- Removable rear cover over a servo motor's encoder; it comes off for service.
- It sits on the flat rear face of a cast shield, measured from the shaft axis.
- That face is about 79.4 mm across. Its side flats are about 33 mm wide and its bottom flat about 53 mm, with cut-back corners above and below. At the top, from about 38 mm above the axis, it narrows to about 48 mm and runs up to 43 mm, where a box lid overhangs it by 0.5 mm.
- The shield's mouth has a turned seat 67 mm across and 3 mm deep.
- Four M4 threads, 8.7 mm deep, at (±16, ±35.8).
- Round the opening runs a rim about 3.2 mm wide, which passes inside the screws.
- Coolant spray from any side, IP65; no other load than handling.
- 5,000 a year.

Spray and repeated opening ask for a stiff plate with a seal that stays put. I die-cast it in A380, turn its face and lip, mill the groove and paint it with all three masked: the lip has only 0.05 mm of play a side, which a coat of paint would fill.

The plate is 3 mm thick and follows the shield's outline, but for the top, where it ends 40 mm above the axis, 3 mm under the box lid. A lip 66.9 mm across and 2.7 mm long enters the 67 mm seat and centres the cover before the screws go in. Behind it rises a round dome 4 mm high, cored from inside so that its end wall stays 3 mm.

The seal is an O-ring of 1.5 mm cord in a groove 2 mm wide and 1.15 mm deep, which squeezes it 23% when metal meets metal. The groove keeps to the middle of the narrow rim and swings inside each screw, so no screw hole needs a seal of its own. The four holes are 4.5 mm.

The part in CadQuery (millimetres):

```python
"""Encoder cover."""

import math
import cadquery as cq

CLEAR_HOLE = {2.5: 2.7, 3: 3.4, 4: 4.5}
STOCK = 0.5  # on the machined faces of die castings
LEAD_IN, BLEND_R = 0.5, 0.8
CAST_R = 1.5
POCKET_DRAFT = 3.2
GROOVE_W = 2
GROOVE_H = 1.15
FLANGE_W = 82
BODY_W = 81
FLAT_W = 54.6
EDGE_R = 1.5
SHELF_Y = 17.3
SLOPE_X = 33.5
SLOPE_Y = 31
WALL = 3.2
MOUTH_WALL = 4  # the wall and the draft of the outside, at the rear face
SCREW_LAND = 4.1
SEAL_SLANT = 30
COVER_T = 3
DOME_D = 70
DOME_H = 4
DOME_DRAFT = 4
COVER_INSET = 0.5
COVER_SEAT_D = 67
LIP_L = 2.7
COVER_SCREW_AT = (16, 35.8)


def lean(length, angle):
    return length * math.tan(math.radians(angle))


def corners_of(x, y):
    return [(x, y), (-x, y), (-x, -y), (x, -y)]


def both_sides(half):
    """Corners on the +x side, completed by their mirror image."""
    return half + [(-x, *rest) for x, *rest in reversed(half)]


def both_ends(quarter):
    """Corners above the x axis, led by their mirror image below it."""
    return [(x, -y, *rest) for x, y, *rest in reversed(quarter)] + quarter


def outline(corners, plane=cq.Plane.named("XY")):
    """A closed wire through corners (x, y) or (x, y, radius)."""
    points = [cq.Vector(*c[:2]) for c in corners]
    face = cq.Face.makeFromWires(cq.Wire.makePolygon(points, close=True))
    for x, y, radius in (c for c in corners if len(c) == 3):
        corner = min(face.Vertices(), key=lambda v: (v.Center() - cq.Vector(x, y)).Length)
        face = face.fillet2D(radius, [corner])
    wire = face.outerWire().moved(plane.location)
    return cq.Workplane(plane).newObject([wire]).toPending()


def turned(corners):
    """A half section (radius, z), revolved about z."""
    return outline(corners, cq.Plane.named("XZ")).revolve(360, (0, 0, 0), (0, 1, 0))


def shield_corners(inset=0):
    """The shield's outline: its corners are cut back for the heads of the long screws that hold the motor together."""
    half, flat, shelf = BODY_W / 2 - inset, FLAT_W / 2 - inset, SHELF_Y - inset
    return both_sides(both_ends([(half, shelf, EDGE_R), (SLOPE_X - inset / 2, shelf, 3), (flat, SLOPE_Y, 5), (flat, half, EDGE_R)]))


def past_cover_screw(land, y):
    """The x, at height y, of a slanted line that passes inside a cover screw at that distance."""
    return COVER_SCREW_AT[0] - land / math.cos(math.radians(SEAL_SLANT)) - lean(y - COVER_SCREW_AT[1], SEAL_SLANT)


def cover_seal_corners():
    """The middle line of the cover's seal: along the shield's wall, and inside the screws."""
    inset = MOUTH_WALL - WALL / 2
    end, shelf, roof = BODY_W / 2 - inset, SHELF_Y - inset, COVER_SCREW_AT[1] - SCREW_LAND
    return both_sides(both_ends([(end, shelf, 3.5), (SLOPE_X - WALL / 2, shelf, 3.5), (FLAT_W / 2 - 3, roof, 5),
                                 (past_cover_screw(SCREW_LAND, roof), roof, SCREW_LAND), (past_cover_screw(SCREW_LAND, end), end, 5)]))


def seal_groove(corners):
    outer = outline(corners).offset2D(GROOVE_W / 2).extrude(GROOVE_H)
    inner = outline(corners).offset2D(-GROOVE_W / 2).extrude(GROOVE_H)
    return outer.cut(inner)


def cover_spigot_profile():
    r = COVER_SEAT_D / 2 - 0.05
    return [(r - LEAD_IN, -LIP_L), (r, LEAD_IN - LIP_L), (r, 0)]


def cover_plate():
    """The drafted plate, with its rear face machined to z = 0."""
    casting = (
        outline(shield_corners(inset=COVER_INSET), cq.Plane(origin=(0, 0, -STOCK)))
        .extrude(COVER_T + STOCK, taper=POCKET_DRAFT)
        .faces(">Z").edges().fillet(BLEND_R)
    )
    return casting.cut(cq.Workplane("XY").rect(FLANGE_W, FLANGE_W).extrude(-LIP_L))


dome, lip, top = DOME_D / 2, COVER_SEAT_D / 2, COVER_T + DOME_H

dome_and_spigot = turned([
    (0, -LIP_L), *cover_spigot_profile(), (dome + 0.8, 0), (dome + 0.8, COVER_T),
    (dome, COVER_T, 0.6), (dome - lean(DOME_H, DOME_DRAFT), top, 0.6), (0, top),
])
pocket = turned([(0, -LIP_L), (lip - 2, -LIP_L), (lip - 2.5, DOME_H, CAST_R), (0, DOME_H)])

cover = (
    cover_plate()
    .union(dome_and_spigot)
    .cut(pocket)
    .cut(seal_groove(cover_seal_corners()))
    .copyWorkplane(cq.Workplane("XY", origin=(0, 0, COVER_T)))
    .pushPoints(corners_of(*COVER_SCREW_AT))
    .hole(CLEAR_HOLE[4])
)

result = cover
```
